Hollow rotor shaft for a robot joint. All positions are in mm from its gear-end tip.

- Seal lip for Ø25: 0 to 4.
- Gear cam, bore Ø25.5, pressed on: 4.7 to 13.
- Seal lip for Ø28: 23 to 27.
- Ball bearings, bore 30, 7 wide: from 29 and from 70.5.
- Rotor, bore Ø51, bonded: 41 to 68.
- Brake stack for a Ø28 seat, from 78.5, pushed toward the gear with 295 N. Its washers have two flats 26.8 apart.
- Circlip for Ø28, 1.5 thick: from 86.2.
- Encoder ring, bore Ø28, from 88.2, locked by a set screw at 89.9, at 90°.

Seals, cam and front bearing go on from the gear end, the rest from the other. A Ø20 tube passes through at a different speed. The motor gives 2.4 N m at up to 3,030 rpm, the brake 2.1 N m at most. 9,000 a year.

From the gear end each seat is wider than the one before: 24.92, 25.54, 27.92 and 30.01 mm. Seals, cam and bearing therefore slide freely until they reach their own place, and no lip crosses a tight fit.

The shaft is turned from C45, and its seats are ground. That alone leaves the two seal tracks too soft: at 3,030 rpm the lips rub at up to 4.4 m/s, and would wear a groove into steel of about 200 HB. Before grinding, both tracks are therefore induction hardened to 55 HRC, with at least 0.3 mm of hard skin left afterwards. A bore of Ø22 clears the inner tube by 1 mm all round. That leaves a wall of only 1.5 mm at the nose, which carries no torque and so may harden right through, and 1.8 mm in the cam, where 2.4 N m gives about 1.6 MPa.

The rotor's seat is Ø50.96, which leaves a film of adhesive, and a Ø54 collar stops the rotor. Raised lands between rotor and journals stop both bearings.

Behind the rear journal a small step carries the brake's first washer. Two flats, 26.7 mm across, drive the washers and give the encoder's set screw a flat face. The circlip's groove takes the spring's 295 N.

CAD program (build123d, mm):

```python
"""Large motor shaft. z runs from the gear end toward the brake; the gear-end tip, from which the brief measures, lies at z = -60.5."""

from build123d import *

PLATE_T = 2  # bearing plate
WAVE_H = 1.5  # room of the wave washer under the front bearing
WASHER_T = 1.5
STAR_T = 2
PIN_L = 12
PIN_STROKE = 2.5
SPRING_L = 5
SOLENOID_OUT = 0.5
TRACK_UNDER = 0.04
BOARD_T = 1.6
READER_T = 1
READER_GAP = 0.5
RING_T = 2
RING_ROOM = 0.4
MOTOR_HUB_H = 3.4
SET_M = 2
SHAFT_FLAT_ANGLE = 90
TUBE_BEARING_W = 4
CUP_GAP = 0.6
CUP_WALL = 1.2
SINK_T = 3
PAD_ROOM = 1.6
POST_L = 20
SPACER_L = 5
BOND = 0.05  # room for the adhesive in a bonded seat


class Joint:
    """The sizes of one size of joint module, and the heights that follow from them."""

    def __init__(self, **sizes):
        vars(self).update(sizes)
        self.seat = self.gear_face + self.gear_l
        self.stack_z = self.seat + PLATE_T + 1.5 + self.winding
        self.stack_top = self.stack_z + self.stack
        self.web_z = self.stack_top + self.winding + self.winding_gap
        self.lead_z = self.stack_top + self.winding - 1.5
        self.front_bearing = self.seat + PLATE_T - self.bearing_w
        self.hub_z = self.web_z - self.hub_drop
        self.rear_bearing = self.hub_z - 1
        self.preload_z = self.front_bearing - WAVE_H
        self.seal_z = self.preload_z - self.seal_w - 0.5
        self.nose_z = self.gear_face + self.hub_l - self.seal_w
        self.cam_top = self.gear_face + self.spline_w + 3
        self.star_z = self.brake_z + WASHER_T
        self.shim_z = self.star_z + STAR_T + WASHER_T
        self.clip_z = self.shim_z + self.shim + self.wave_h
        self.pin_z = self.star_z - PIN_STROKE
        self.spring_z = self.pin_z - PIN_L - SPRING_L
        self.post_z = self.board_z - POST_L
        self.ring_top = self.board_z - READER_T - READER_GAP
        self.ring_z = self.ring_top - RING_T
        self.shaft_top = self.ring_z - 0.7
        self.motor_set_z = self.ring_z - RING_ROOM - MOTOR_HUB_H / 2
        self.output_set_z = self.ring_top + SET_M / 2 + 0.2
        self.tube_bearing = self.board_z + BOARD_T + CUP_GAP
        self.tube_top = self.tube_bearing + TUBE_BEARING_W - 0.4
        self.cup_r = self.tube_bearing_r + CUP_WALL
        self.cover_hole = self.cup_r + BOND
        self.sink_z = self.board_z - PAD_ROOM - SINK_T
        self.cam_r = self.nose_r + 0.25
        self.solenoid_r = self.pin_r + SOLENOID_OUT
        self.cover_z = self.board_z + BOARD_T + SPACER_L
        self.barrel_r = self.stator_r + 3.5
        self.plate_r = self.stator_r + 2.5
        self.wire_x = self.barrel_r + self.wire_out
        self.post_angles = tuple(self.lid_posts)


LARGE = Joint(
    name="Large", r=57.5, mouth=-61.6, rim=37, top=66, top_slope=6, lid_taper=2, lid_edge=12, blend=(5, 15),
    post_r=50, lid_posts={45: 15, 135: 8, 225: 8, 315: 15}, lid_boss=5.5, lid_screw=12,
    gear=25, gear_face=-60.5, gear_l=34, gear_r=55, race_r=43, spline_r=42.5, spline_w=10, pitch_r=31.75, brim=3, ring_w=19,
    m=4, screws=12, first_screw=15, fix_r=51, fix_l=30, out_r=35.5, out_l=20, out_grip=4, pilot_r=32.5, hub_l=4, flange_z=-68.6,
    stator_r=42.5, gap_r=31.5, stack=23, winding=5.5, winding_gap=1.5, hub_drop=1.5, stack_rim=2.2, rotor_r=25.5, lead_hole=14, lead_angle=-27,
    journal_r=15, bearing_r=21, bearing_w=7, track_r=14, nose_r=12.5, shaft_bore=11, seal_t=3.5, seal_w=4,
    tube_r=10, tube_bore=8.5, tube_bearing_r=13.5, output_code=("iC-MU200", 32), motor_code=("iC-MU150", 64),  # reader and pole pairs
    brake_z=18, brake_r=14, washer_r=18, clip_t=1.5, clip_r=13.3, shim=0.5, waves=3, wave_turns=4, wave_strip=0.4, wave_free=4.2, wave_h=2.2,
    star_r=43.3, star_hub=19, star_arms=3, star_arm=(8.2, 3), star_root=10, star_point=25, pin_r=46, pin_angle=105, pin_head=(14, 1.8), pin_spot=15,
    board_z=35, board_r=53.9, board_hole=12.6, sink_ribs=(255, 285), window_r=11, window_top=36, wire_out=3.5, bundle=5, tab_arm=8,
)


def section(rows):
    """A half section about z through rows (r, z); a third size chamfers that corner, or rounds it if negative."""
    with BuildSketch(Plane.XZ) as sketch:
        Polygon(*[row[:2] for row in rows], align=None)
        for r, z, size in (row for row in rows if len(row) == 3):
            corner = sketch.vertices().sort_by_distance((r, z))[0]
            chamfer(corner, size) if size > 0 else fillet(corner, -size)
    return sketch.sketch


def shaft_rows(j):
    """From the gear end, each with a lead-in and wider than the one before: seal track, cam seat, seal track, journal, rotor seat. Then journal, and brake seat with its groove."""
    # Both seal tracks, nose and track, are induction hardened to 55 HRC before grinding
    nose, cam, track, journal = j.nose_r - TRACK_UNDER, j.cam_r + 0.02, j.track_r - TRACK_UNDER, j.journal_r + 0.005
    abut, drum, brake, rotor_z, cam_z = j.journal_r + 1.2, j.rotor_r - 0.02, j.brake_r - 0.02, j.stack_z - 2, j.nose_z + j.seal_w
    return [(j.shaft_bore, j.nose_z), (nose - 0.4, j.nose_z), (nose, j.nose_z + 1.2), (nose, cam_z), (cam, cam_z + 0.8), (cam, j.cam_top),
            ((cam + track) / 2, j.cam_top), (track, j.cam_top + 1.8), (track, j.preload_z), (journal, j.preload_z + 1), (journal, j.seat + PLATE_T),
            (abut, j.seat + PLATE_T), (abut, rotor_z - 2), (j.rotor_r + 1.5, rotor_z - 2, 0.3), (j.rotor_r + 1.5, rotor_z), (drum, rotor_z),
            (drum, j.stack_top + 2, 0.5), (abut, j.stack_top + 2), (abut, j.rear_bearing), (journal, j.rear_bearing), (journal, j.brake_z - 0.8), (journal - 0.1, j.brake_z), (brake, j.brake_z),
            (brake, j.clip_z - 0.1), (j.clip_r, j.clip_z - 0.1), (j.clip_r, j.clip_z + j.clip_t), (brake, j.clip_z + j.clip_t), (brake, j.shaft_top, 0.5), (j.shaft_bore, j.shaft_top)]


def across_flats(j):
    return 2 * j.clip_r + 0.1


j = LARGE

with BuildPart() as shaft:
    revolve(section(shaft_rows(j)), Axis.Z)
    with BuildSketch(Plane.XY.offset(j.brake_z)):  # two flats drive the friction washers and the encoder ring
        with PolarLocations(across_flats(j) / 2, 2, SHAFT_FLAT_ANGLE):
            Rectangle(2, 2 * j.brake_r, align=(Align.MIN, Align.CENTER))
    extrude(amount=j.shaft_top - j.brake_z, mode=Mode.SUBTRACT)

result = shaft.part
```
